This line takes R290 vapour from the evaporator back to the compressor of a small cooling unit.

Datum: the compressor's port, at deck level. The evaporator's port lies 188 mm to the left and 95 mm forward, 210.6 mm away in a straight line. Both ports are upright sockets with a 6.1 mm bore, 10 mm deep, and mouths 24 mm above the deck. The joints are brazed.

The compressor rocks on rubber feet, by about 1 mm at its port, every time it starts; the evaporator is fixed. Between them stands a foam wall, 155 to 192 mm along the straight line from the compressor. It has a slot on that line, open from the deck up to 68 mm above it, 14 mm wide at the deck and narrowing evenly to 9 mm at its top. The ceiling on the compressor's side is 166 mm above the deck.

Pressure at rest is about 1 MPa. Make 3,000 a year.

Brazed joints and a rocking compressor decide this part: the tube must be soft copper, and it must be springy near the compressor.

It is 6 mm tube with a 0.8 mm wall, which fits the 6.1 mm sockets. At 1 MPa the hoop stress is only 1 x 6 / 1.6 = 4 MPa.

From the compressor it rises to 154 mm above the deck, crosses 42 mm, comes down to 58 mm and runs level to the evaporator. The hairpin's legs are 140 and 96 mm long, 118 mm on average. For the same movement the bending stress falls with the square of the leg's length, so it is about (118 / 44)², or seven times, lower than with plain 44 mm rises.

The top stays 9 mm under the ceiling, and the level run passes under the slot's 68 mm top. The slot is 10 mm wide at that height, which leaves 2 mm on each side of the tube. All four bends are 90 degrees on a 15 mm radius in one plane, so the bender only ever gives the tube half a turn. The ends fill the sockets' 10 mm.

The part in CadQuery (millimetres):

```python
"""Suction tube."""

import math

import cadquery as cq

EVAPORATOR_AT = (277, 335)
COMPRESSOR_AT = (687, 590)

SUCTION_PORT, COMPRESSOR_PORT, PORT_HEIGHT = (130, 130), (-92, -30), 24
TUBE, TUBE_WALL, TUBE_BEND, TUBE_FOOT, TUBE_RISE, TUBE_LOOP = 6, 0.8, 15, PORT_HEIGHT - 10, 44, (42, 140)


def tube_path(length):
    """From the first port to the second. At the compressor a tall hairpin lets it rock on its rubber feet."""
    width, height = TUBE_LOOP
    top, run = TUBE_FOOT + height, TUBE_FOOT + TUBE_RISE
    return (
        cq.Workplane("XZ")
        .moveTo(0, TUBE_FOOT)
        .lineTo(0, top - TUBE_BEND)
        .tangentArcPoint((TUBE_BEND, top), relative=False)
        .lineTo(width - TUBE_BEND, top)
        .tangentArcPoint((width, top - TUBE_BEND), relative=False)
        .lineTo(width, run + TUBE_BEND)
        .tangentArcPoint((width + TUBE_BEND, run), relative=False)
        .lineTo(length - TUBE_BEND, run)
        .tangentArcPoint((length, run - TUBE_BEND), relative=False)
        .lineTo(length, TUBE_FOOT)
    )


def refrigerant_tube(start, end):
    """Its origin is at the first port, on the deck."""
    return (
        cq.Workplane("XY", origin=(0, 0, TUBE_FOOT))
        .circle(TUBE / 2)
        .circle(TUBE / 2 - TUBE_WALL)
        .sweep(tube_path(math.dist(start, end)))
    )


start = (COMPRESSOR_AT[0] + COMPRESSOR_PORT[0], COMPRESSOR_AT[1] + COMPRESSOR_PORT[1])
end = (EVAPORATOR_AT[0] + SUCTION_PORT[0], EVAPORATOR_AT[1] + SUCTION_PORT[1])

result = refrigerant_tube(start, end)
```
